A sealed box inside a pool robot needs its lower half, to hold a motor and a battery dry at 2 m depth. With x from the centre plane, y rearward and z up, the lid's flat rim lies at z = 150 round (-39, 118), (57, 118), (57, 150), (39, 150), (39, 198), (±55, 198), (±55, 261) and (-39, 198), with corners of radius 7, reaches from 2.8 mm outside this line to 3.2 mm inside it, and takes 3.5 mm screws from below at (±59, 195), (±44, 168), (49, 112), (21, 111), (-22, 113), (±44, 266) and (0, 266); a 3.5 mm silicone cord seals the joint. The motor hangs at (0, 154), 52 mm across, down to z = 93. The battery, 93 x 42 x 69 mm, stands about (0, 229.5) with its underside at z = 94, on a soft pad. A filter bag leaves room below z = 115 only within x = ±57, y = 117 to 264 and above z = 74. A grid hangs from 3.5 mm screws at (±60, 257), z = 134. Chlorinated water surrounds it. 20,000 a year.

Motor and battery differ in width, so each gets its own well under a common rim, and the filter keeps the space around them. It is one ABS moulding, drawn straight up and down.

The well walls are about 2.8 mm thick. At 0.02 MPa a 54 mm wide panel sees about 0.5 x 0.02 x 54²/2.8² = 4 MPa. Both wells hang from a tray whose upright wall stiffens the 5 mm flange all round, so that it doesn't bow between screws.

The groove is 2.6 mm deep and squeezes the cord by 0.9 mm once the faces meet. Its inner wall rises 2 mm into the lid and locates it. Ten U-shaped lugs put the screws outside the seal, with ribs that carry their pull to the tray and the wells.

Ribs on the floor and sides of the rear well hold the battery's lower end with 0.4 mm of play at its underside and, through their draft, 0.5 mm at their tops. Two outer pillars carry the grid.

CAD program (build123d, mm):

```python
"""Pump housing. The wells for motor and pack hang from a tray, whose upright wall stiffens the flange under the gasket all round."""

import math
from build123d import *

DRAFT = 1.0
PILOT, CLEAR, WELL, BOSS = 2.7, 3.9, 7.6, 7.6  # for ST3.5 thread-forming screws
PUMP_Y = 154
PUMP = [(-39, 118), (57, 118), (57, 150), (39, 150), (39, 198), (55, 198), (55, 261), (-55, 261), (-55, 198), (-39, 198)]
PUMP_R = 7
PUMP_WALL = 3
PUMP_Z = 150
FLANGE_T = 5
FLANGE_OUT = 2.8
TRAY_Z = 139
PUMP_LUGS = [(59, 195), (-59, 195), (44, 168), (-44, 168), (49, 112), (21, 111), (-22, 113)]
REAR_LUGS = [(44, 266), (0, 266), (-44, 266)]
GRID_LUG = (60, 257)
GRID_LUG_Z = 134
DOME_W, DOME_BACK, DOME_Z, BOX_X, BOX_Y, BOX_Z = 64, 195, 78, 53, (200, 259), 89
GASKET_D, GASKET_SQUEEZE, GROOVE, SPIGOT = 3.5, 0.9, (-1.3, 3.35), (4.5, 2)  # the groove's sides, and the spigot's inside and height, from the lid's outline
PACK, PACK_FRAME, PACK_Y, PACK_PAD = (93, 42, 69), 8, 229.5, (80, 35, 3)  # nine 18650 cells between two end frames, on a foam pad
PACK_Z = BOX_Z + PUMP_WALL + PACK_PAD[2] * 2 / 3


def rect(x0, x1, y0, y1):
    return [(x0, y0), (x1, y0), (x1, y1), (x0, y1)]


def whole(half):
    """A list of points and their mirror images, in order round the outline."""
    return [*half, *((-p[0], *p[1:]) for p in half[::-1] if p[0])]


def slope(angle):
    return math.tan(math.radians(angle))


def outline(points, r=0, inset=0):
    """A closed anticlockwise polygon, moved in by inset, with corners of radius r (one, or one for each corner)."""
    corners, radii = [], r if isinstance(r, (list, tuple)) else [r] * len(points)
    for a, b, c, radius in zip([points[-1], *points], points, [*points[1:], points[0]], radii):
        u, v = (Vector(b) - Vector(a)).normalized(), (Vector(c) - Vector(b)).normalized()
        turn = math.atan2(u.cross(v).Z, u.dot(v))
        inward = Vector(0, 0, 1).cross(u + v).normalized()
        at = Vector(b) + inward * inset / math.cos(turn / 2)
        radius = radius and max(radius - math.copysign(1, turn) * inset, 0.5)
        leg, sag = radius * abs(math.tan(turn / 2)), math.copysign(radius / math.cos(turn / 2) - radius, turn)
        corners.append([at - u * leg, at + inward * sag, at + v * leg] if radius else [at])
    edges = []
    for this, following in zip(corners, [*corners[1:], corners[0]]):
        edges += [Edge.make_three_point_arc(*this)] if len(this) == 3 else []
        edges.append(Edge.make_line(this[-1], following[0]))
    return Wire(edges)


def prism(points, z0, z1, r=0, inset=0, draft=DRAFT, on=Plane.XY):
    """The outline at z0, drawn to z1 with draft: it narrows on the way, or widens if the draft is negative."""
    ends = ((z0, inset), (z1, inset + abs(z1 - z0) * slope(draft)))
    if not draft:
        return on * Solid.extrude(Pos(Z=z0) * Face(outline(points, r, inset)), (0, 0, z1 - z0))
    return on * Solid.make_loft([Pos(Z=z) * outline(points, r, by) for z, by in ends], ruled=True)


def cone(at, z0, z1, d, draft=DRAFT, on=Plane.XY):
    """A boss or hole of diameter d at z0 that runs to z1 with draft."""
    foot, length = Plane((*at, z0), x_dir=(1, 0, 0), z_dir=(0, 0, z1 - z0)), abs(z1 - z0)
    return on * (Solid.make_cone(d / 2, d / 2 - length * slope(draft), length, foot) if draft else Solid.make_cylinder(d / 2, length, foot))


def pin(at, z0, z1, d, on=Plane.XY):
    return cone(at, z0, z1, d, 0, on)


def pilot(at, mouth, end, d=PILOT, on=Plane.XY):
    """A hole for a thread-forming screw, with the least draft that frees its core pin."""
    return cone(at, mouth, end, d + 0.2, 0.55, on)


def section(profile):
    """A half section (radius, height) to be revolved about z."""
    return Face(Wire.make_polygon([(r, 0, z) for r, z in profile]))


def turned(profile, at=(0, 0), on=Plane.XY):
    return on * (Pos(*at) * Solid.revolve(section(profile), 360, Axis.Z))


def cut(solids):
    add(solids, mode=Mode.SUBTRACT)


ALL_LUGS = PUMP_LUGS + REAR_LUGS
DOME_PAD, PACK_RIBS = (0, PUMP_Y - 11), (PACK_Y - 11.7, PACK_Y + 11.7)
GROOVE_Z = PUMP_Z - GASKET_D + GASKET_SQUEEZE


def towards(lug, inset=1.5):
    """The point of the housing's rim that lies nearest to a lug, a little inside it."""
    rim = outline(PUMP, PUMP_R, inset)
    return tuple(rim.closest_points(Vector(lug))[0])[:2]


def strip(a, b, width):
    side = Vector(0, 0, 1).cross(Vector(b) - Vector(a)).normalized() * width / 2
    return [tuple(p)[:2] for p in (Vector(a) - side, Vector(b) - side, Vector(b) + side, Vector(a) + side)]


def dome_plan(inset=0.0):
    r = DOME_W / 2
    return dict(points=rect(-r, r, PUMP_Y - r, DOME_BACK), r=[r - 0.3, r - 0.3, 9, 9], inset=inset)


def box_plan(inset=0.0):
    return dict(points=rect(-BOX_X, BOX_X, *BOX_Y), r=6, inset=inset)


def pack_plan(play):
    return rect(-PACK[0] / 2 - play, PACK[0] / 2 + play, PACK_Y - PACK[1] / 2 - play, PACK_Y + PACK[1] / 2 + play)


under, rib_z, (spigot_in, spigot_h) = PUMP_Z - FLANGE_T, TRAY_Z - 3, SPIGOT
with BuildPart() as housing:
    with BuildPart():
        add(prism(z0=under + 2, z1=DOME_Z, **dome_plan()))
        fillet(edges().group_by(Axis.Z)[0], 6)
    with BuildPart():
        add(prism(z0=under + 2, z1=BOX_Z, **box_plan()))
        fillet(edges().group_by(Axis.Z)[0], 4)
    add([prism(PUMP, PUMP_Z, under, PUMP_R, -FLANGE_OUT), prism(PUMP, under, TRAY_Z - 1.5, PUMP_R, 1.3) - prism(PUMP, TRAY_Z, TRAY_Z - 2, PUMP_R, 2.9, -DRAFT)])
    add([*(cone(at, PUMP_Z, GRID_LUG_Z, BOSS + 0.4) for at in whole([GRID_LUG])), *(prism(strip(at, towards(at, 3), 2.6), PUMP_Z, TRAY_Z) for at in whole([GRID_LUG]))])
    add([prism(rect(-1, 1, DOME_BACK - 2, BOX_Y[0] + 2.5), TRAY_Z + 1, BOX_Z + 1, draft=0.5), turned([(0, DOME_Z + 1), (0, DOME_Z - 0.6), (6.4, DOME_Z - 0.6), (6.5, DOME_Z + 1)], DOME_PAD)])
    tray = prism(PUMP, under, rib_z - 1, PUMP_R, 1.3)
    for at in ALL_LUGS:  # each lug is a U: two ribs run from it to the nearer well
        aim, short = ((0, PUMP_Y + 8), 22) if at[1] < DOME_BACK else (towards(at, 8), 0)
        way = (Vector(aim) - Vector(at)).normalized()
        starts = [Vector(at) + Vector(0, 0, 1).cross(way) * side for side in (4.6, -4.6)]
        add([cone(at, PUMP_Z, rib_z, 11.6), prism(strip(at, Vector(at) + way * 14, 11.2), PUMP_Z, under)])
        add([prism(strip(start, start + way * (math.dist(at, aim) - short), 1.7), under + 1, rib_z + 0.5, draft=0.6) for start in starts])
        cut([cone(at, under, rib_z, WELL - 0.4, -DRAFT), pin(at, under - 1, PUMP_Z, CLEAR), prism(strip(at, Vector(at) + way * 8, WELL - 0.8), under, rib_z, draft=-DRAFT) - tray])
    cut(prism(PUMP, GROOVE_Z, PUMP_Z, PUMP_R, GROOVE[0], 0))
    add(prism(PUMP, GROOVE_Z, PUMP_Z + spigot_h, PUMP_R, GROOVE[1], 3))  # the groove's inner wall rises into the lid, and locates it
    cut(prism(PUMP, PUMP_Z + spigot_h, TRAY_Z + PUMP_WALL, PUMP_R, spigot_in))
    with BuildPart(mode=Mode.SUBTRACT):
        add(prism(z0=PUMP_Z + 1, z1=DOME_Z + 2.8, **dome_plan(2.7)))
        fillet(edges().group_by(Axis.Z)[0], 3.2)
    with BuildPart(mode=Mode.SUBTRACT):  # less the ribs round the pack's lower frame
        add(prism(z0=PUMP_Z + 1, z1=BOX_Z + PUMP_WALL, **box_plan(2.7)))
        top = PACK_Z + PACK_FRAME
        ribs = [rect(x - 0.8, x + 0.8, *BOX_Y) for x in (-37, -12, 12, 37)] + [rect(-BOX_X, BOX_X, y - 0.8, y + 0.8) for y in PACK_RIBS]
        cut([prism(rib, top, BOX_Z, draft=-0.6) - prism(pack_plan(0.3), BOX_Z, top, draft=-DRAFT) for rib in ribs])
    cut([pilot(at, GRID_LUG_Z, PUMP_Z - PUMP_WALL) for at in whole([GRID_LUG])])

result = housing.part
```
